This forearm rolls on a hollow gear unit and carries a robot's wrist. From the unit's output face (pilot 76 mm, twelve M5 on 104, a 5 mm dowel), the wrist's cross axis lies 428 mm ahead and the 6 kg load up to 643. The wrist body, 81 mm wide and sweeping a 92 mm radius, hangs between a flat gear unit (spigot 62, eight M4 on 72) and a trunnion (spigot 54, four M4 on 66), both seated from outside, 51 mm from the centre plane. A motor, 40 mm square and 100 long, lies crosswise 133.5 mm behind that axis and drives the gear unit by a belt outside it. Its plate, 5 mm thick, slides to tighten the belt and is held by four M4, 40 by 62 mm apart. A cover 25 mm high, on a gasket and six M4, closes each cheek. Two 8 mm cables come up the middle. Below the roll axis a fixed tooth, 9 mm wide at 62 to 71 mm radius, must stop the roll just past 170° either way. The root bears 70 N m static bending and 92 N m peak torque. Splashes occur; 400 a year.

Tube, motor room and fork make one casting, so no joint lies between roll axis and wrist. A356 in T6 keeps it light, and sand cores form bore, motor room and slot.

The tube is 88 mm across with a 7 mm wall. Bending stress is only about 2 MPa; stiffness counts, and 6 kg at 643 mm bends such a tube about 0.05 mm.

Ahead of it the casting flares to 120 mm over the cheeks, to hold the motor. The slot is 84 mm wide, 1.5 mm clear at each side of the wrist body, and ends 102 mm behind the cross axis, which clears the sweep. Each cheek has a pocket 9 mm deep, one for the gear unit's flange and the motor's plate, the other for the trunnion's flange, which leaves a 9 mm wall under the seats. The belt and the cable loop run outside the cheeks, under the covers.

The root flange is 10 mm thick, and its screws stand outside the tube, where a ball-end key reaches them past the fork. A finger 10 mm wide on its rim, opposite the fixed tooth, meets it at about 171° either way.

CAD program (FreeCAD, mm):

```python
"""Forearm. x runs along the roll axis (J4) from over the elbow's axis (J3), and z is up.
The gear unit's output face lies at x = 222; the wrist's cross axis (J5) lies at x = 650, along y."""

import math
import FreeCAD as App
import Part
from FreeCAD import Vector

FOREARM_LENGTH = 650  # J3 to the wrist centre, along J4
DRAFT = 1.2  # of all sand castings
STOCK = 3  # on cast faces that are machined
LEAD = 0.5  # lead-in chamfer of seats and spigots
EDGE = 0.4  # break of the edges round milled faces
PITCH = {3: 0.5, 4: 0.7, 5: 0.8, 6: 1, 8: 1.25, 10: 1.5, 12: 1.75, 16: 1.5, 25: 1.5, 32: 1.5}
CLEARANCE = {3: 3.4, 4: 4.5, 5: 5.5, 6: 6.6, 8: 9, 10: 11, 12: 13.5}
DRILL_POINT = 140
MARK_W = 5  # of the zero slots


def plane(origin, x_dir, z_dir):
    return App.Placement(origin, App.Rotation(x_dir, z_dir.cross(x_dir), z_dir, "ZXY"))


def top(z, x=0, y=0):
    return plane(Vector(x, y, z), Vector(1, 0, 0), Vector(0, 0, 1))


def near(y, x=0, z=0):
    return plane(Vector(x, y, z), Vector(1, 0, 0), Vector(0, -1, 0))


def far(y, x=0, z=0):
    return plane(Vector(x, y, z), Vector(1, 0, 0), Vector(0, 1, 0))


def front(x, y=0, z=0):
    return plane(Vector(x, y, z), Vector(0, 1, 0), Vector(1, 0, 0))


def back(x, y=0, z=0):
    return plane(Vector(x, y, z), Vector(0, 1, 0), Vector(-1, 0, 0))


def swung(face, angle):
    """The face, turned about its normal."""
    return face * App.Placement(Vector(0, 0, 0), App.Rotation(Vector(0, 0, 1), angle))


def polar(radius, angle):
    return radius * math.cos(math.radians(angle)), radius * math.sin(math.radians(angle))


def circle_of(pcd, count):
    """Evenly spaced spots, half a pitch off the x axis."""
    return [polar(pcd / 2, 180 / count + 360 * k / count) for k in range(count)]


def outline(points):
    """A face through corners (u, v) or (u, v, radius)."""
    corners = [Vector(p[0], p[1], 0) for p in points]
    bends = []  # start, middle and end of each corner
    for k, p in enumerate(points):
        corner = corners[k]
        if len(p) == 2:
            bends.append((corner, None, corner))
            continue
        radius = p[2]
        before = (corners[k - 1] - corner).normalize()
        after = (corners[(k + 1) % len(corners)] - corner).normalize()
        half = before.getAngle(after) / 2
        inward = (before + after).normalize()
        reach = radius / math.tan(half)
        bends.append((corner + before * reach, corner + inward * (radius / math.sin(half) - radius), corner + after * reach))
    edges = []
    for k, (start, middle, end) in enumerate(bends):
        edges.append(Part.LineSegment(bends[k - 1][2], start).toShape())
        if middle is not None:
            edges.append(Part.Arc(start, middle, end).toShape())
    return Part.Face(Part.Wire(edges))


def oblong(u0, u1, v0, v1, radius):
    return outline([(u0, v0, radius), (u1, v0, radius), (u1, v1, radius), (u0, v1, radius)])


def turned(profile, face=App.Placement()):
    """A half section of (radius, height) corners, revolved about the face's normal."""
    section = outline(profile).rotated(Vector(0, 0, 0), Vector(1, 0, 0), 90)
    return section.revolve(Vector(0, 0, 0), Vector(0, 0, 1), 360).transformed(face.toMatrix())


def rod(d, low, high, face):
    return Part.makeCylinder(d / 2, high - low, Vector(0, 0, low)).transformed(face.toMatrix())


def prism(shape, low, high, face=App.Placement()):
    return shape.translated(Vector(0, 0, low)).extrude(Vector(0, 0, high - low)).transformed(face.toMatrix())


def slab(x0, x1, y0, y1, z0, z1):
    return Part.makeBox(x1 - x0, y1 - y0, z1 - z0, Vector(x0, y0, z0))


def frustum(length, width, levels):
    """A block with rounded corners, drawn in by the inset at each level (height, inset)."""
    sections = []
    for height, inset in levels:
        u, v = length / 2 - inset, width / 2 - inset
        sections.append(oblong(-u, u, -v, v, 3 - inset).translated(Vector(0, 0, height)).OuterWire)
    return Part.makeLoft(sections, True, True)


def pad(face, length, width, low):
    """A cast pad with draft, from low to 2 over its finished face."""
    inset = (2 - low) * math.tan(math.radians(DRAFT))
    return frustum(length, width, [(low, 0), (2, inset)]).transformed(face.toMatrix())


def pad_facing(face, length, width, low):
    """What is milled off a pad, with the break of the edges round its face."""
    slope = math.radians(DRAFT)
    inset = -low * math.tan(slope) + EDGE
    run_out = 1.5  # the chamfer mill reaches past the edge
    depth = run_out * EDGE * math.cos(slope)
    keep = frustum(length, width, [(-depth, inset - run_out * EDGE * (1 + math.sin(slope))), (0, inset)])
    u, v = length / 2 + 2, width / 2 + 2
    return slab(-u, u, -v, v, -depth, 3).cut(keep).transformed(face.toMatrix())


def flat(face, w, h, stock=STOCK + 1):
    """A face milled flat over w x h."""
    return slab(-w / 2, w / 2, -h / 2, h / 2, 0, stock).transformed(face.toMatrix())


def seat(face, d, depth):
    """A round seat with a flat floor and a lead-in."""
    r = d / 2
    return turned([(0, -depth), (r, -depth), (r, -LEAD), (r + LEAD, 0), (0, 0)], face)


def underside(face, d, inner, depth, width=STOCK + 1):
    """The back of a flange that is depth thick, faced from outside by a disc cutter down to the diameter inner."""
    return rod(d, -depth - width, -depth, face).cut(rod(inner, -depth - width, -depth, face))


def holes(face, spots, d, depth, drill=0, full=0):
    """Drilled holes; full: the depth that is tapped or reamed to d."""
    r = (drill or d) / 2
    point = r / math.tan(math.radians(DRILL_POINT / 2))
    step = [(r, -full), (d / 2, -full)] if full else []
    hole = turned([(0, -depth - point), (r, -depth), *step, (d / 2, 0), (0, 0)])
    return [hole.translated(Vector(u, v, 0)).transformed(face.toMatrix()) for u, v in spots]


def tapped(face, spots, size, thread):
    return holes(face, spots, size, thread + math.ceil(3 * PITCH[size]), round(size - PITCH[size] + 0.01, 1), thread)


def clear(face, spots, size, depth):
    return holes(face, spots, CLEARANCE[size], depth + 1)


def reamed(face, spots, d, depth):
    return holes(face, spots, d, depth + 1.5, d - 0.2, depth)


def zero_slot(face, start, end, depth):
    """Along the face's x. With the axis at its zero, a key lies in the slots of both links."""
    return prism(oblong(start, end, -MARK_W / 2, MARK_W / 2, 2.4), -depth, 0, face)


def machined(part, cuts):
    """Takes the features off the part."""
    for cut in cuts:
        part = part.cut(cut)
    return part


def broken(part, face, openings=False):
    """The part with the square edges round a face, and round its larger openings, broken by a chamfer mill."""
    up = face.Rotation.multVec(Vector(0, 0, 1))
    land = [f for f in part.Faces if isinstance(f.Surface, Part.Plane)
            and abs(f.Surface.Axis.dot(up)) > 0.9999 and abs((f.CenterOfMass - face.Base).dot(up)) < 0.001][0]
    wires = [wire for wire in land.Wires if wire.Length > 35] if openings else [land.OuterWire]
    return part.makeChamfer(EDGE, [edge for wire in wires for edge in wire.Edges])


def edges_near(part, *points):
    return [min(part.Edges, key=lambda edge: edge.distToShape(Part.Vertex(point))[0]) for point in points]


PILOT_H = 3
# strain wave reducer of J4, hollow unit 32
R4_OUTPUT_H = 17
R4_OUTPUT_SCREWS = (104, 12)  # circle, count
R4_PILOT = 76  # of the output, PILOT_H high
R4_DOWEL = 5
# strain wave reducer of J5, flat unit 17
R5_CASE_SCREWS = (72, 8)  # circle, count
R5_NOSE = 62
BARREL_FRONT = 205
ROOT_X, ROOT_R, ROOT_T = BARREL_FRONT + R4_OUTPUT_H, 60, 10
TUBE_R, TUBE_WALL = 44, 7
ROOT_BLEND = 8  # the facing behind the flange runs out in it
TUBE_PADS, TUBE_PAD_L, TUBE_PAD_W, TUBE_PAD_TOP = (298, 349), 14, 52, 46
FLARE = [(405, 43.5, 43.5, 2), (425, 45, 45, 2.05), (450, 50, 48.5, 2.5), (475, 56.5, 52, 3.4), (500, 59, 54, 4.6), (525, 59, 54, 5), (546, 58, 51.5, 5)]  # x, half width, half height, fullness
FORK_R, FORK_W, FORK_BACK, FORK_CORNER = 53, 60, 474, 34
SLOT_W, CROTCH_X = 42, 548
BAY_R, BAY_FLOOR = 41, 51
COVER_SPOTS = [(x, z) for x in (510, 632) for z in (-47, 47)] + [(FOREARM_LENGTH + polar(47, a)[0], polar(47, a)[1]) for a in (-40, 40)]
BELT_CENTRES = 133.5
J5_MOTOR_X = FOREARM_LENGTH - BELT_CENTRES
J5_PLATE_SPOTS = [(x, z) for x in (-10, 30) for z in (-31, 31)]
J5_SEAT, TRUNNION_SEAT = near(-BAY_FLOOR, FOREARM_LENGTH), far(BAY_FLOOR, FOREARM_LENGTH)
TRUNNION_D, TRUNNION_SPOTS = 54, circle_of(66, 4)
MARK_PAD = top(56, 494)
BAY_CLIP = far(BAY_FLOOR, CROTCH_X - 1, 12)
FINGER_W, FINGER_R = 10, ROOT_R + 11  # the stop finger of J4
J5_MARK_X, CHEEK_SPOTS = 16, [(580, -48), (592, -48)]


def fork_outline(inset=0):
    r, corner, x0 = FORK_R - inset, FORK_CORNER - inset, FORK_BACK + inset
    x1, x2, v = x0 + corner, FOREARM_LENGTH, r - corner
    bulge = corner * math.sqrt(0.5)
    low_back, low_end = Vector(x1, -r, 0), Vector(x2, -r, 0)
    high_end, high_back = Vector(x2, r, 0), Vector(x1, r, 0)
    back_high, back_low = Vector(x0, v, 0), Vector(x0, -v, 0)
    curves = [
        Part.LineSegment(low_back, low_end),
        Part.Arc(low_end, Vector(x2 + r, 0, 0), high_end),
        Part.LineSegment(high_end, high_back),
        Part.Arc(high_back, Vector(x1 - bulge, v + bulge, 0), back_high),
        Part.LineSegment(back_high, back_low),
        Part.Arc(back_low, Vector(x1 - bulge, -v - bulge, 0), low_back),
    ]
    return Part.Face(Part.Wire([curve.toShape() for curve in curves]))


def flare_section(x, w, h, fullness):
    bulge = lambda t: math.copysign(abs(t) ** (2 / fullness), t)
    points = []
    for k in range(32):
        c, s = polar(1, 11.25 * k)
        if k % 8:
            c, s = bulge(c), bulge(s)
        points.append(Vector(x, w * c, h * s))
    curve = Part.BSplineCurve()
    curve.interpolate(Points=points, PeriodicFlag=True, Parameters=[float(k) for k in range(33)])
    return Part.Wire([curve.toShape()])


def forearm_body():
    body = turned([(0, ROOT_X - STOCK), (ROOT_R, ROOT_X - STOCK), (ROOT_R, ROOT_X + ROOT_T + 2), (TUBE_R, ROOT_X + ROOT_T + 2, ROOT_BLEND), (TUBE_R, 440), (0, 440)], front(0))
    pieces = [
        Part.makeLoft([flare_section(*row) for row in FLARE], True, False, False, 8),
        prism(fork_outline(), -FORK_W - STOCK, FORK_W + STOCK, near(0)),
        slab(ROOT_X - STOCK, ROOT_X + ROOT_T + 2, -FINGER_W / 2, FINGER_W / 2, ROOT_R - 2, FINGER_R),
        *[pad(top(TUBE_PAD_TOP, x), TUBE_PAD_L, TUBE_PAD_W, 30 - TUBE_PAD_TOP) for x in TUBE_PADS],
        pad(MARK_PAD, 14, 40, -12),
    ]
    for piece in pieces:
        body = body.fuse(piece)
    body = body.removeSplitter()
    return body.makeFillet(2, edges_near(body, *[Vector(x + way * TUBE_PAD_L / 2, 0, TUBE_R) for x in TUBE_PADS for way in (-1, 1)]))


def forearm_rooms():
    """The bore with the motor room and its windows, and the slot of the fork."""
    inner = TUBE_R - TUBE_WALL
    return [
        turned([(0, ROOT_X - 10), (inner - 2, ROOT_X - 10), (inner - 2, ROOT_X + 12), (inner, ROOT_X + 18), (inner, 450), (0, 450)], front(0)),
        Part.makeLoft([flare_section(*row) for row in ((425, 36, 36, 2), (455, 42, 41, 2.6), (490, 43, 45, 4), (CROTCH_X - 7, 43, 44, 4))], True, True),
        prism(oblong(-30, 24, -23, 23, 7), 30, FORK_W + 10, near(0, J5_MOTOR_X)),
        prism(oblong(-28, 23, -31, 31, 16), 30, FORK_W + 10, far(0, J5_MOTOR_X)),
        prism(outline([(CROTCH_X, -SLOT_W, 14), (720, -SLOT_W), (720, SLOT_W), (CROTCH_X, SLOT_W, 14)]), -70, 70),
    ]


forearm = machined(forearm_body(), forearm_rooms())

for side in (near(-FORK_W), far(FORK_W)):
    forearm = machined(forearm, [
        flat(side * App.Placement(Vector(590, 0, 0), App.Rotation()), 240, 114),
        prism(fork_outline(FORK_R - BAY_R), BAY_FLOOR - FORK_W, 0, side),
        tapped(side, COVER_SPOTS, 4, 12),
    ])

forearm = machined(forearm, [
    seat(J5_SEAT, R5_NOSE, BAY_FLOOR - SLOT_W + 1),
    tapped(J5_SEAT, circle_of(*R5_CASE_SCREWS), 4, 10.5),
    tapped(near(-BAY_FLOOR, J5_MOTOR_X), J5_PLATE_SPOTS, 4, 9),
    seat(TRUNNION_SEAT, TRUNNION_D, BAY_FLOOR - SLOT_W + 1),
    tapped(TRUNNION_SEAT, TRUNNION_SPOTS, 4, 10.5),
    tapped(BAY_CLIP, [(0, 0)], 5, 10),
    flat(back(ROOT_X), 126, 146),
    seat(back(ROOT_X), R4_PILOT, PILOT_H + 0.5),
    underside(back(ROOT_X), 2 * FINGER_R + 4, 2 * TUBE_R + 6, ROOT_T),
])
forearm = broken(forearm, front(ROOT_X + ROOT_T))

forearm = machined(forearm, [
    reamed(back(ROOT_X), [(R4_OUTPUT_SCREWS[0] / 2, 0)], R4_DOWEL, 6),
    clear(back(ROOT_X), circle_of(*R4_OUTPUT_SCREWS), 5, ROOT_T),
])
for x in TUBE_PADS:
    forearm = machined(forearm, [
        pad_facing(top(TUBE_PAD_TOP, x), TUBE_PAD_L, TUBE_PAD_W, 30 - TUBE_PAD_TOP),
        tapped(top(TUBE_PAD_TOP, x), [(0, -20), (0, 20)], 5, 6),
    ])
forearm = machined(forearm, [
    pad_facing(MARK_PAD, 14, 40, -12),
    tapped(MARK_PAD, [(0, -13), (0, 13)], 5, 6),
    tapped(top(FORK_R), CHEEK_SPOTS, 4, 6),
    zero_slot(top(FINGER_R), ROOT_X - 6, ROOT_X + ROOT_T + 5, 1.5),
    zero_slot(swung(top(FORK_R, FOREARM_LENGTH + J5_MARK_X), -90), SLOT_W - 3, FORK_W - 4, 5.5),
])
for side in (near(-FORK_W), far(FORK_W)):
    forearm = broken(forearm, side, openings=True)
forearm = broken(forearm, back(ROOT_X))

result = forearm
Part.show(result)
```
